The wall of a lift-out oil tank is needed, for 1,200 ml at up to 120 °C. Above and below it come a rim and a bottom, both 101.6 mm outside, each with a pilot 99.54 mm across and 1.8 mm long that enters the wall; their shoulders stand 164 mm apart. The joints must be oil-tight for good and leave no step, because a heated jacket with a 102.2 mm bore slides over the outside and is then drawn tight on it. Users carry the tank full in one hand and wash it with solvents between batches. Make 200 a year.

Polished hygienic tube of 101.6 mm is a stock size and matches both neighbours, so I saw it 2 mm over length and need no rolled seam. In 316 it stands the solvents and welds well to the end pieces.

A 1.2 mm wall keeps the weight down, though it must be ordered, as this size usually comes with 2 mm. The tube weighs about 0.5 kg, while a 3 mm wall would bring it to 1.2 kg, as much as the oil. The bore is 99.2 mm, in which 1,200 ml stands about 155 mm high.

Each end is faced, which brings the tube to 164 mm, and bored to 99.6 mm for 2 mm. This centres the pilots with 0.06 mm of play, lets the shoulders close before the pilots bottom, and leaves 1 mm of wall to weld. The seams can then be polished flush for the jacket.

The part in build123d (millimetres):

```python
"""Tank tube."""

import math
from build123d import *

ON, UNDER = (Align.CENTER, Align.CENTER, Align.MIN), (Align.CENTER, Align.CENTER, Align.MAX)
POINT = math.tan(math.radians(20))  # height of a 140 degree drill point, for each mm of radius
LEAD_IN = 0.5  # chamfer that drill() cuts at the mouth of a reamed or bored hole; the tube's bored ends have none


def mouths(holes, down=0):
    """A place in each hole, with z pointing out of it."""
    return [Location(Plane(Vector(spot) + Vector(holes.into) * down, z_dir=-Vector(holes.into))) for spot in holes.spots]


def drill(*groups):
    """Cuts these holes in the part that is being built."""
    for holes in groups:
        with Locations(*mouths(holes)):
            Cylinder(holes.d / 2, holes.depth, align=UNDER, mode=Mode.SUBTRACT)
            if holes.sink[1]:
                Cylinder(holes.sink[0] / 2, holes.sink[1], align=UNDER, mode=Mode.SUBTRACT)
            if holes.cone:
                Cone(holes.d / 2, holes.cone / 2, (holes.cone - holes.d) / 2, align=UNDER, mode=Mode.SUBTRACT)
            if holes.kind in ("reamed", "bored"):
                Cone(holes.d / 2, holes.d / 2 + LEAD_IN, LEAD_IN, align=UNDER, mode=Mode.SUBTRACT)
        if holes.blind and holes.kind not in ("bored", "flat"):
            radius = holes.pilot / 2
            with Locations(*mouths(holes, holes.depth + holes.run_on)):
                Cone(0, radius, radius * POINT, align=UNDER, mode=Mode.SUBTRACT)
                if holes.run_on:
                    Cylinder(radius, holes.run_on, align=ON, mode=Mode.SUBTRACT)


def outline(corners):
    """The face within these corners."""
    if sum(a[0] * b[1] - a[1] * b[0] for a, b in zip(corners, corners[1:] + corners[:1])) < 0:
        corners = corners[::-1]
    with BuildSketch() as shape:
        Polygon(*[corner[:2] for corner in corners], align=None)
        for u, v, *radius in corners:
            if any(radius):
                fillet(shape.vertices().sort_by_distance((u, v, 0))[0], radius[0])
    return shape.sketch


def lathe_section(outside, inside=None):
    """Half the section of a turned piece, from its outside and its bore as (radius, z), both rising."""
    inside = inside or [(0, outside[0][1]), (0, outside[-1][1])]
    return Plane.XZ * outline(outside + inside[::-1])


VALVE_Z = 266
BLOCK_HIGH = 18
BLOCK_TOP = VALVE_Z + BLOCK_HIGH
SOCKET_H = 17
TANK_Z = BLOCK_TOP + SOCKET_H
TANK_D, TANK_WALL, TANK_SEAM, TANK_PILOT = 101.6, 1.2, 14, (99.6, 2)  # hygienic tube, its ends bored for the pilots of the bottom and the rim
TANK_BORE = TANK_D - 2 * TANK_WALL
RIM_Z = 479
TANK_TUBE_L = RIM_Z - TANK_Z - TANK_SEAM
TANK_TUBE = [(TANK_D / 2, 0), (TANK_D / 2, TANK_TUBE_L)]
TANK_TUBE_INSIDE = [(TANK_PILOT[0] / 2, 0), (TANK_PILOT[0] / 2, TANK_PILOT[1]), (TANK_BORE / 2, TANK_PILOT[1]),
                    (TANK_BORE / 2, TANK_TUBE_L - TANK_PILOT[1]), (TANK_PILOT[0] / 2, TANK_TUBE_L - TANK_PILOT[1]), (TANK_PILOT[0] / 2, TANK_TUBE_L)]
outside = TANK_TUBE
inside = TANK_TUBE_INSIDE
holes = ()

with BuildPart() as piece:
    revolve(lathe_section(outside, inside), Axis.Z)
    drill(*holes)

result = piece.part
```
